In a 10 kV transformer kiosk, an interlock bolt lets the fuse door open only while the earthing switch is on, then keeps it on.

- Datum: centre of the door's 8 mm pin, door shut; x outward, z up. Opening carries the pin outward. It may sit 5 mm high or low.
- The bolt slides upright through two guide windows 46.6 × 6.95 mm, x −20.1 to 26.5, between z −260 and −60.
- Door open: it rests 22 mm lower, on the guide. Door shut: it lifts 5 mm at most.
- Earthing disc in the same plane: axis x 45.2, z −398, radius 70. Earth on, it offers a step left of x 10.2, floor at z −358. Earth off, the rim is full there, and a crank eye (radius 13, 65 from the axis) stands 17° inward of upright.
- A 12 mm lock bolt at x 6.2, z −160 may enter only with the door shut.
- A forced earthing handle pushes the foot sideways with 1.17 kN.
- Damp, −40 to +40 °C; 200 a year.

One flat piece can do all the blocking, because door pin, lock and disc all meet it in one plane. I cut it by laser from 6.35 mm S235 and zinc it.

- **Slot for the door pin:** level at its inner end, then rising outward at 40°. The bolt sinks as the pin moves out, and the returning pin lifts it again.
- **Earth off:** the foot meets the rim after about 6 mm of its 22, so the slot's lower lip still hooks the pin.
- **Earth on:** the foot drops into the step with 3 mm of air, and blocks the disc.
- **Toe, 27 mm wide and 55 high:** at the full 46 mm the bolt would hit the crank eye. Bending where the toe begins: 1170 × 39 / (6.35 × 27² / 6) = 59 MPa.
- **Lock slot, 15 × 22 mm:** allows the pin's ±5 mm. Once the bolt has sunk, the slot is out of line and the lock cannot be thrown until the bolt is lifted.
- **Head, 60 mm wide:** stops the fall on the guide. A 6 mm hole takes a cross pin that limits the lift.
- **Padlock hole, 10 mm:** only its weight keeps the bolt down. With the door open, a hand can lift it 22 mm. The lock can then be thrown, which holds the bolt up and frees the key. That key unlocks the earthing disc, and also the low-voltage incomer, which can feed 10 kV back through the transformer to the fuses. So the bolt alone does not surely keep the earth on or the key trapped: whoever opens the door must padlock the bolt down before reaching in. Once the bolt has sunk, the hole lies 3 mm under the guide, and a 6 mm shackle in it lets the bolt rise 7 mm at most. The foot then still stands 9 mm deep in the step, and the lock slot is 15 mm out of line, where it forgives only 5. Bending beside the hole: 1170 × 71 / 1580 = 53 MPa, less than in the toe.
- **Weak spot:** until that padlock is on, a hand can still lift the bolt. I ask the fuse door's designer for a sign on its outer face, 150 × 100 mm: "Padlock the bolt down before reaching in".

CAD program (CadQuery, mm):

```python
"""Door bolt. It hangs by the level end of its slanting slot on the shut fuse door's pin, which is its origin. The door opens only if the bolt
can sink: with the earth on, and with the key in its lock. Until the door is shut again it keeps the earth on and the key trapped, if a padlock under the guide stops hands from lifting it."""

from math import radians, tan
import cadquery as cq

SKIN = 2.28
PLATE = 4.76
THICK = 6.35
PLAY = 0.5
INNER_T = 20
INTERLOCK_BOLT = 12
SCREEN_X = 835
EARTH_DRIVE = (925, 952)
FUSE_DOOR_X = SCREEN_X + SKIN + PLAY + INNER_T
CATCH_W = 30
CATCH_H = 16
CATCH_PIN = 8
PADLOCK_D = 10
CATCH_AT = (FUSE_DOOR_X + CATCH_W - CATCH_H / 2, 1350)
DOOR_BOLT_X, DOOR_BOLT_HEAD, DOOR_BOLT_TOE = (SCREEN_X + 25, SCREEN_X + 71), (60, 50), (27, 55)  # head: wide, and its top over the pin; toe: wide, high
DOOR_BOLT_FOOT, DOOR_BOLT_DROP, DOOR_BOLT_RAMP = EARTH_DRIVE[1] + 65, 22, 40
DOOR_BOLT_SLACK, DOOR_BOLT_AIR = 5, 3  # each way: for the place of the door's pin, and round the toe in the disc's step; the lock slot is wider than its bolt by this air in all
BOLT_GUIDE_Z = (1090, 1290)
ROOM_LOCK = (SCREEN_X + 51, sum(BOLT_GUIDE_Z) / 2)
DOOR_BOLT_PIN = (sum(DOOR_BOLT_X) / 2, BOLT_GUIDE_Z[1] - PLATE - DOOR_BOLT_SLACK - 3)
DOOR_BOLT_PADLOCK = (DOOR_BOLT_X[1] - 12, BOLT_GUIDE_Z[0] + DOOR_BOLT_DROP - 8)  # 8 under the guide once the bolt has sunk


def spot(point):
    """A point of the HV cell's side view, from the door's pin."""
    return (point[0] - CATCH_AT[0], point[1] - CATCH_AT[1])


back, edge = (x - CATCH_AT[0] for x in DOOR_BOLT_X)
foot, neck = DOOR_BOLT_FOOT - CATCH_AT[1], BOLT_GUIDE_Z[1] + DOOR_BOLT_DROP - CATCH_AT[1]
toe, instep, face, top = back + DOOR_BOLT_TOE[0], foot + DOOR_BOLT_TOE[1], back + DOOR_BOLT_HEAD[0], DOOR_BOLT_HEAD[1]
r, rest, slope = CATCH_PIN / 2, DOOR_BOLT_SLACK, tan(radians(DOOR_BOLT_RAMP))
floor, lip = -r - rest - 1, DOOR_BOLT_DROP - r - rest

# a third number rounds that corner
slot = [(face, lip - 2), (r + (lip - floor) / slope, lip), (r, floor), (-r - rest, floor, 2), (-r - rest, r, 2), (rest, r),
        (face, r + (face - rest) * slope)]
outline = [(back, foot), (toe, foot), (toe, instep, 3), (edge, instep, 3), (edge, neck), (face, neck), *slot,
           (face, top, 3), (back, top, 3)]

result = (
    cq.Workplane("XZ")
    .polyline([p[:2] for p in outline]).close()
    .pushPoints([spot(DOOR_BOLT_PIN)]).circle(6 / 2)
    .pushPoints([spot(DOOR_BOLT_PADLOCK)]).circle(PADLOCK_D / 2)
    .pushPoints([spot(ROOM_LOCK)]).slot2D(INTERLOCK_BOLT + 2 * rest, INTERLOCK_BOLT + DOOR_BOLT_AIR, 90)
    .extrude(-THICK)
)
for p in outline:
    if len(p) > 2:
        corner = cq.selectors.NearestToPointSelector((p[0], THICK / 2, p[1]))
        result = result.edges("|Y").edges(corner).fillet(p[2])
```
